- One of a pair that hinges a lifting deck to the scissor arms below it.
- Datum: the axis of the hinge pin. The deck's underside is 59.25 mm above it, where an 80 mm wide box beam runs square to the pin. The beam begins 3.7 mm from the thrust washer's face, toward the circlip, and its corners have a radius of 8 mm.
- Pin: 29.95 mm diameter, fixed in an arm. The lug turns on it by about 30° at each lift, without grease.
- Along the pin there are 28 mm between the arm's thrust washer and the pin's circlip. Side load should go to the washer, never to the circlip.
- When the deck is down, another arm lies about 80 mm below the axis.
- Load: 7 kN downward when a pallet is being passed off on this side, and 0.7 kN along the vehicle in braking.
- Both hinges must share one axis. They are mirror images, with the thrust washers on the inner sides of the lugs.
- Dry, indoors. 80 a year.

The pin turns here without grease, so the lug needs a dry bush. A standard PTFE-lined one of 30 × 34 × 25 carries 7000 / (30 × 25) = 9.3 MPa. Its length sets the lug's thickness: 25 mm. In the 28 mm along the pin this leaves 1 mm toward the thrust washer and 2 toward the circlip, so one lug's washer always takes the side load before the other's circlip can.

I cut the lug from 25 mm S355 plate by laser and bore the hole to 34 mm, with 0.5 mm chamfers to start the bush. Round the pin it has a radius of 40 mm, which leaves 23 mm of steel outside the bush and stays well clear of the arm below.

Toward the deck the flanks widen to 90 mm, for a long weld that resists braking. On the washer's side the lug stands 2.7 mm past the beam, under its rounded corner, so there the weld has to fill the groove between them. The bore is finished before welding, so both lugs can be held on one straight bar while they are welded on, and share their axis.

CAD program (FreeCAD, mm):

```python
"""Deck lug, about the pin's axis, which is z; up, toward the deck, is +x."""

import FreeCAD as App
import Part
from FreeCAD import Vector

LEAD_IN = 0.5
DECK_Z = 400
STAGE = 124  # height of one closed stage
BUSH_D = 34
BUSH_L = 25
LUG_R, LUG_T = 40, BUSH_L
TRACK = (80, 40, 8)
TRACK_WHEEL_D = 62.5
PACKER = (30, 20)  # wide, high: between the deck and the tracks under it, in which the scissor's upper wheels run
PIVOT_Z = DECK_Z - PACKER[1] - TRACK[2] - TRACK_WHEEL_D / 2 - 2 * STAGE


def bores(part, *diameters):
    """The rims of a part's holes."""
    return [e for e in part.Edges if isinstance(e.Curve, Part.Circle) and any(abs(2 * e.Curve.Radius - d) < 0.01 for d in diameters)]


reach = DECK_Z - PIVOT_Z - 2 * STAGE
hole = BUSH_D
lead_in = True

arc = Part.Arc(Vector(0, LUG_R, 0), Vector(-LUG_R, 0, 0), Vector(0, -LUG_R, 0)).toShape()
sides = Part.makePolygon([
    Vector(0, -LUG_R, 0),
    Vector(reach, -LUG_R - 5, 0),
    Vector(reach, LUG_R + 5, 0),
    Vector(0, LUG_R, 0),
])
lug = Part.Face(Part.Wire([arc] + sides.Edges)).extrude(Vector(0, 0, LUG_T))
lug = lug.cut(Part.makeCylinder(hole / 2, LUG_T))
if lead_in:
    lug = lug.makeChamfer(LEAD_IN, bores(lug, hole))

result = lug
Part.show(result)
```
